- Deck and both side walls of a bomb-disposal robot's hull. 30 a year; rain and spray.
- Datum: x from the centre plane, y rearward from the middle axle, z from the ground.
- Floor tray, joined for good: 298 wide, z 60 to 159, rear face at y 264. Its front is at y −217 within x ±75 and at y −268 outside that.
- Six axle housings at y 0 and ±228.6, z 95: 52 spigot, four M6 screws on a 68 circle at 45°.
- Arm pedestal: M8 at x ±56, y 182 and 216, into a tapped plate fixed below; 90 N m peak.
- Hatch rim, standing on top: 279 × 298 outside, 2 thick, centred on y −17.
- Latches: M3 pairs 22 apart at y −130 and 97, z 146.
- M10 × 1 sockets at (−129, −211), (135, 244) and x 64, 0, −42, −84 on y 247; M22 × 1 at (−112, 182).

Deck and sides have to hold six axles in line, so I make them from one blank with two bends rather than three welded plates. 5052-H32 takes a 4 mm inside radius at 4 mm thickness and welds well. The blank is laser-cut, bent, then tapped. Only the M10 × 1 hole at (135, 244) is left out of the laser cutting: its edge is 5 mm from the start of the bend, which would pull it oval. I drill it to 9 mm after bending.

The thickness comes from the threads: 4 mm gives four full turns for the M10 × 1 and M22 × 1 sockets. M6 would also get only four turns, and wheel loads work on those screws. So each housing has four 8.7 mm holes for self-clinching nuts. Their centres are 7.85 mm from the edge of the axle hole, and an M6 nut wants about 8.6 mm, so pressing alone could bulge that edge into the spigot's way. I therefore have a 52.2 mm steel plug fill the axle hole while the nuts are pressed in: it holds the edge clear of the 52 mm spigot.

The axle holes are 52.3 mm, which lets the spigots locate. About 9 mm of wall remains below them.

The hatch is 262 × 286 mm with 8 mm corners. It leaves a ledge of 6.5 mm inside the rim at the sides and 4 mm at the ends. At the front, a 150 × 51 mm cut-out follows the tray's set-back nose, and the lower front corners are rounded to 18 mm.

The part in CadQuery (millimetres):

```python
"""Hull top. Deck and both sides, bent from one blank."""

import math
import cadquery as cq

THREADS = {2: (0.4, 2.4, 3.8, 1.5), 3: (0.5, 3.4, 5.5, 2.5), 4: (0.7, 4.5, 7, 3), 5: (0.8, 5.5, 8.5, 4), 6: (1, 6.6, 10, 5), 8: (1.25, 9, 13, 6)}
SMALL_PLUG = 10
CLINCH_NUTS = {4: (5.4, 7.9, 2), 6: (8.7, 11, 4)}  # self-clinching nuts by thread: hole, body, height
CHAIN_PITCH = 9.525
AXLE_PITCH = 24 * CHAIN_PITCH
AXLE_Z = 95
AXLE_YS = (-AXLE_PITCH, 0, AXLE_PITCH)
HOUSING_SPIGOT = 52
HOUSING_PCD = 68
HULL_X, HULL_T, DECK_Z, BELLY_Z, BELLY_T = 153, 4, 163, 60, 3
HORN_Y = -268
HORN_X = 75
HORN_R = 18
NOSE_Y = -217
REAR_Y = 264
INNER_X = HULL_X - HULL_T
ROOF_Z = DECK_Z - HULL_T
LID_Y = -17
HATCH_X = 131
HATCH_L = 286
LATCH_YS, LATCH_Z, LATCH_HOLES = (-130, 97), 146, (-11, 11)
WHIP_AT, STUB_AT, ELBOW_AT = (-129, -211), (135, 244), (-112, 182)
DECK_PLUGS = [(x, 247) for x in (64, 0, -42, -84)]  # reel motor; tether, shoulder sensor and shoulder motor
FOOT_BOLT_X = 56
FOOT_BOLT_YS = (182, 216)
FOOT_BOLTS = [(a * FOOT_BOLT_X, y) for y in FOOT_BOLT_YS for a in (1, -1)]


def ring(pcd, count, start=0, centre=(0, 0)):
    turns = [math.radians(start + 360 * k / count) for k in range(count)]
    return [(centre[0] + pcd / 2 * math.cos(a), centre[1] + pcd / 2 * math.sin(a)) for a in turns]


def deck_holes(d, spots):
    return cq.Workplane("XY", origin=(0, 0, ROOF_Z)).pushPoints(spots).circle(d / 2).extrude(HULL_T)


def side_holes(d, spots):
    """Cutters through both sides at the spots (y, z)."""
    return cq.Workplane("YZ", origin=(-HULL_X, 0, 0)).pushPoints(spots).circle(d / 2).extrude(2 * HULL_X)


# Bent channel
part = (
    cq.Workplane("XZ", origin=(0, REAR_Y, 0))
    .polyline([
        (HULL_X, DECK_Z), (HULL_X, BELLY_Z), (INNER_X, BELLY_Z), (INNER_X, ROOF_Z),
        (-INNER_X, ROOF_Z), (-INNER_X, BELLY_Z), (-HULL_X, BELLY_Z), (-HULL_X, DECK_Z),
    ])
    .close()
    .extrude(REAR_Y - HORN_Y)
    .edges("|Y and >>Z[-2]").fillet(HULL_T)
    .edges("|Y and >Z").fillet(2 * HULL_T)
)

# Lower corners of the sides
part = (
    part
    .edges("|X and <Z and <Y").fillet(HORN_R)
    .edges("|X and <Z and >Y").fillet(2 * BELLY_T)
)

# Nose opening between the horns, and the hatch
nose = (
    cq.Workplane("XY", origin=(0, (HORN_Y + NOSE_Y) / 2, ROOF_Z))
    .rect(2 * HORN_X, NOSE_Y - HORN_Y)
    .extrude(HULL_T)
    .edges("|Z and >Y").fillet(2)
)
hatch = (
    cq.Workplane("XY", origin=(0, LID_Y, ROOF_Z))
    .rect(2 * HATCH_X, HATCH_L)
    .extrude(HULL_T)
    .edges("|Z").fillet(8)
)
part = part.cut(nose).cut(hatch)

# Deck holes
part = (
    part
    .cut(deck_holes(THREADS[8][1], FOOT_BOLTS))
    .cut(deck_holes(SMALL_PLUG, [WHIP_AT, STUB_AT, *DECK_PLUGS]))
    .cut(deck_holes(22, [ELBOW_AT]))
)

# Side holes
axles = [(y, AXLE_Z) for y in AXLE_YS]
housing_holes = [h for axle in axles for h in ring(HOUSING_PCD, 4, 45, axle)]
part = (
    part
    .cut(side_holes(HOUSING_SPIGOT + 0.3, axles))
    .cut(side_holes(CLINCH_NUTS[6][0], housing_holes))  # a 52.2 plug fills each axle hole while its nuts are pressed in
    .cut(side_holes(3, [(y + d, LATCH_Z) for y in LATCH_YS for d in LATCH_HOLES]))
)

result = part
```
